In a telescopic robot arm a hexagonal tube, 52 mm across flats, slides 700 mm in and out of another whose bore is 62 mm across flats, and this part keeps the sliding pads in place at the outer tube's mouth. Each of the six flats has a pad of 40 × 22 × 3.4 mm with a 1.5 mm shim of the same outline behind it; they carry up to 2.9 kN and drag with about 0.4 kN, and should sit as near the mouth as possible. A 10 mm pin enters through one corner of the tube 53 mm inside the mouth, and a rubber wiper cap, 70 mm across flats inside, needs a flat seat over the mouth; 30 are needed a year, for use in rain and grit.

Pads and shims make 4.9 mm in a gap of 5 mm, so they carry the load and this part only has to be a cage. It is made 1 mm slack on both tubes: 61 mm across flats outside and 53 mm inside, a 4 mm wall.

Six windows through a hexagonal sleeve would need many set-ups on a mill, and 30 a year don't pay for a mould. Sintered PA12 gives the shape in one step and is tough enough.

The windows are 0.3 mm larger than the pads and start about 3 mm from the mouth. Some 8 mm of wall remains between them at each corner.

A 4 mm flange, 70 mm across flats, closes the mouth, seats the wiper and stops the cage from being dragged in. The pin goes into a 10.3 mm hole at 53 mm and stops it from coming out. The sleeve is 66 mm long, which leaves 8 mm beyond that hole.

CAD program (build123d, mm):

```python
"""Front guide. Its flange closes the tube's mouth, which is at X = -330; X runs along the tube's axis, into the tube."""

from math import atan2, cos, degrees, pi, radians, sin
from build123d import *

LEAD_IN = 0.5
OUTER_AF, OUTER_WALL, OUTER_X = 70, 4, (-330, 605)
INNER_AF = 52
TUBE_CORNER = 1.3  # taken off each outside corner of both tubes; it leaves a flat 4.5 wide
GUIDE_PLAY = 1
FRONT_GUIDE_L = 66
GUIDE_END = 3
WEAR_PAD = (40, 22, 3.4)
GUIDE_FLANGE = 4
COLLAR_X = -277
FACING = {"+Z": (0, 0, 0), "-Z": (180, 0, 0), "+Y": (-90, 0, 0), "-Y": (90, 0, 0), "+X": (0, 90, 0), "-X": (0, -90, 0)}
ABOVE, BELOW = (Align.CENTER, Align.CENTER, Align.MIN), (Align.CENTER, Align.CENTER, Align.MAX)


def polar(r, angle, centre=(0, 0)):
    return centre[0] + r * cos(radians(angle)), centre[1] + r * sin(radians(angle))


def heading(a, b):
    return degrees(atan2(b[1] - a[1], b[0] - a[0]))


def bolt_circle(d, count, start=0, centre=(0, 0)):
    return [polar(d / 2, start + 360 * k / count, centre) for k in range(count)]


def spots(face, level, points=((0, 0),)):
    """Places on a face that looks along an axis; each point gives the other two coordinates. Their Z points out of the face."""
    k = "XYZ".index(face[1])
    return [Location((*p[:k], level, *p[k:]), FACING[face]) for p in points]


def holes(places, d, depth):
    with Locations(*places):
        Cylinder(d / 2, depth, align=BELOW, mode=Mode.SUBTRACT)


def hexagon(across, z=0, corner=0):
    """A hexagon with corners on X; corner takes so much off each of them."""
    points = bolt_circle(across / cos(pi / 6), 6)
    if corner:
        points = [polar(2 * corner, heading(p, q), p) for k, p in enumerate(points) for q in (points[k - 1], points[(k + 1) % 6])]
    return Face(Wire.make_polygon([(*p, z) for p in points]))


FRONT_PAD_X = OUTER_X[0] + GUIDE_END + WEAR_PAD[0] / 2
GUIDE_AF = OUTER_AF - 2 * OUTER_WALL - GUIDE_PLAY


def on_flats(x, across):
    """A place on each flat of a hexagon round the tube's axis."""
    return [Rot(60 * k, 0, 0) * Pos(x, 0, across / 2) for k in range(6)]


def guide_cage(start, length, pad_x):
    plane = Plane.YZ.offset(start)
    extrude(plane * hexagon(GUIDE_AF, corner=LEAD_IN), length)
    extrude(plane * hexagon(INNER_AF + GUIDE_PLAY, corner=TUBE_CORNER), length, both=True, mode=Mode.SUBTRACT)
    with Locations(*on_flats(pad_x, INNER_AF)):
        Box(WEAR_PAD[0] + 0.3, WEAR_PAD[1] + 0.3, 2 * WEAR_PAD[2], align=ABOVE, mode=Mode.SUBTRACT)


with BuildPart() as guide:
    extrude(Plane.YZ.offset(OUTER_X[0]) * hexagon(OUTER_AF, corner=TUBE_CORNER), -GUIDE_FLANGE)
    guide_cage(OUTER_X[0], FRONT_GUIDE_L, FRONT_PAD_X)
    holes(spots("-Y", -OUTER_AF, [(COLLAR_X, 0)]), 10.3, OUTER_AF)

result = guide.part
```
